A harness lifts part of a patient's weight through a 50 mm strap round each thigh. Bare webbing would cut in, so a pad goes under it.

- Thighs from 0.45 to 0.65 m round must be padded all the way round, with no gap.
- The strap runs round the outside and is sewn to the pad at the back only; it closes at the front.
- One thigh carries up to 675 N at rest.
- Edge tape, sewn on later, adds 8 mm to both long edges and to the outer end.
- With its tape the pad may be up to 110 mm wide, to stay clear of the groin and leave the knee free.
- Exposure: sweat, and disinfectant between patients.
- Volume: 240 a year.

A single size must close on very different thighs, so the pad wraps over itself instead of meeting edge to edge. It is one strip of 5 mm padded cloth, about 810 mm long, rolled to 0.53 m round, measured along the middle of the cloth. The overlap is then about 280 mm. On a 0.65 m thigh that line runs 0.67 m round, so the pad lets out 140 mm and still overlaps by some 140 mm. On a small thigh the inner end slides further round.

The pad is 84 mm wide, or 100 mm with its tape. Under a thigh about 183 mm broad, 675 N on the bare 50 mm strap would press with 0.074 N/mm². Spread evenly over the full pad it would fall to 0.044 N/mm². That is the best case: the cloth is soft, so the 17 mm beyond each edge of the strap carry less than their share.

The rolled form has two 64 mm flats between round ends, closer to a loaded thigh than a circle. The outer end has 32 mm corner radii for the tape to follow; the hidden inner end is left square. Cutting flat cloth and rolling it needs no tooling.

CAD program (FreeCAD, mm):

```python
"""Thigh cuff."""

import math
import FreeCAD as App
import Part
from FreeCAD import Vector

SEAM_GAP = 0.2
HEM_W = 8
FLAP_R = 40
CUFF_W = 100
CUFF_T = 5
CUFF_R = 66
CUFF_FLAT = 64


def heading(angle):
    return Vector(math.cos(math.radians(angle)), math.sin(math.radians(angle)), 0)


def course(stations):
    """The straights and turns of a band's centre line. A station (x, y, r) is a centre that it passes at radius r, anticlockwise if r is positive; its two ends have r = 0.
    Gives (start, end, direction) of each straight, and (radius, angle) of each turn between them."""
    straights = []
    for (x0, y0, r0), (x1, y1, r1) in zip(stations, stations[1:]):
        way = math.degrees(math.atan2(y1 - y0, x1 - x0) - math.asin((r1 - r0) / math.hypot(x1 - x0, y1 - y0)))
        straights.append((Vector(x0, y0, 0) - heading(way + 90) * r0, Vector(x1, y1, 0) - heading(way + 90) * r1, way))
    turns = [(abs(r), (b[2] - a[2]) % math.copysign(360, r)) for a, b, (_, _, r) in zip(straights, straights[1:], stations[1:])]
    return straights, turns


def course_edge(stations, aside=0):
    """The line that runs beside a course, so far to its left."""
    straights, turns = course(stations)
    edges = []
    for i, (start, end, way) in enumerate(straights):
        edges.append(Part.LineSegment(start + heading(way + 90) * aside, end + heading(way + 90) * aside).toShape())
        if i < len(turns):
            x, y, r = stations[i + 1]
            _, angle = turns[i]
            points = [Vector(x, y, 0) - heading(way + 90 + angle * share) * (r - aside) for share in (0, 0.5, 1)]
            edges.append(Part.Arc(*points).toShape())
    return edges


def band_section(stations, thickness):
    """The edge view of a band of cloth or sheet along its course."""
    straights, _ = course(stations)
    left = course_edge(stations, thickness / 2)
    right = course_edge(stations, -thickness / 2)
    tips = []
    for tip, way in ((straights[0][0], straights[0][2]), (straights[-1][1], straights[-1][2])):
        across = heading(way + 90) * (thickness / 2)
        tips.append(Part.LineSegment(tip + across, tip - across).toShape())
    return Part.Face(Part.Wire([*left, tips[1], *reversed(right), tips[0]]))


def band(stations, thickness, width):
    section = band_section(stations, thickness)
    return section.translated(Vector(0, 0, -width / 2)).extrude(Vector(0, 0, width))


def cuff_course():
    half, step = CUFF_FLAT / 2, (CUFF_T + SEAM_GAP) / 2
    return [(half, -CUFF_R, 0), (-half, 0, -CUFF_R), (half, step, step - CUFF_R), (-half, 0, 2 * step - CUFF_R), (0, CUFF_R - 2 * step, 0)]


stations = cuff_course()
thickness = CUFF_T
width = CUFF_W
within = HEM_W

start, _, way = course(stations)[0][0]
start = start + heading(way) * within
strip = band([(start.x, start.y, 0), *stations[1:]], thickness, width - 2 * within)
flap = [e for e in strip.Edges if abs(e.CenterOfMass.x - start.x) < 1e-3 and abs(e.CenterOfMass.y - start.y) < 1e-3]

result = strip.makeFillet(FLAP_R - within, flap)
Part.show(result)
```
